Two shaft ends, a motor's and a gearbox's, face each other 20 mm apart, and each needs one half of a coupling that parts when the motor is drawn off; that makes 4,000 halves a year, two in each product. Each shaft is 22.225 mm in diameter, with at least 46 mm of plain length and a 3/16 in key, 28 mm long, whose top stands 13.23 mm from the axis; between the ends sits a rubber spider, 15 mm thick and 64 mm across, with a 38 mm centre, six legs 14 mm wide at 60° and small pips that fill the 20 mm gap. The halves pass 8.1 N m in either direction at 1,750 rpm, inside a 106 mm guard that a hex key can enter only through an 11 mm slot along its side.

Both shaft ends are alike, so one hub serves both. It is turned from C45 bar, then the jaws are milled and the keyway broached.

Three jaws alternate with the other hub's three, leaving a parallel 14 mm gap for each spider leg. In either direction three legs work, at 8.1 / 0.0258 / 3 = 105 N each. Even if a jaw were as narrow throughout as its 6 mm inner edge, 105 N acting 10 mm up would bend it with only 13 MPa.

The jaws are 17.5 mm high. They cover the spider's full thickness and stop 2.5 mm short of the opposite hub. Inside they are cut to 39 mm, clear of the spider's 38 mm centre.

The 28 mm body matches the key's length. An M6 set screw at its middle presses on the key and stops the hub creeping along the shaft; it points outward, so a hex key reaches it through the slot.

The part in CadQuery (millimetres):

```python
"""Coupling hub."""

from math import radians, tan
import cadquery as cq

SET_SCREW = 6
SHAFT_D = 22.225
KEY = 4.76
KEY_TO = 13.35
HUB_D = 65
HUB_L = 28
JAW_H = 17.5
JAW_IN_D = 39
JAWS = 3
LEG_W = 14

HUB_BORE, NOTCH_TURN = SHAFT_D + 0.025, -30

hub = (
    cq.Workplane("XY", origin=(0, 0, -HUB_L))
    .circle(HUB_D / 2)
    .extrude(HUB_L + JAW_H)
    .faces(">Z").workplane().hole(JAW_IN_D, JAW_H)
    .faces(">Z").edges().chamfer(0.5)
    .faces("<Z").edges().chamfer(1)
    .faces("<Z").workplane().hole(HUB_BORE)
    .edges("%CIRCLE").edges(cq.selectors.RadiusNthSelector(0)).chamfer(0.5)
)

# each notch takes two legs and the other hub's jaw
notch = (
    cq.Workplane("XY")
    .polyline([(0, 0), (HUB_D, -HUB_D * tan(radians(30))), (HUB_D, HUB_D * tan(radians(30)))])
    .close()
    .extrude(JAW_H)
    .translate((-LEG_W, 0, 0))
)
for i in range(JAWS):
    hub = hub.cut(notch.rotate((0, 0, 0), (0, 0, 1), NOTCH_TURN + i * 360 / JAWS))

keyway = cq.Workplane("XY").box(KEY_TO, KEY, 2 * HUB_L, centered=(False, True, True))
set_screw = cq.Workplane("YZ").center(0, -HUB_L / 2).circle(SET_SCREW / 2).extrude(HUB_D)

result = hub.cut(keyway).cut(set_screw)
```
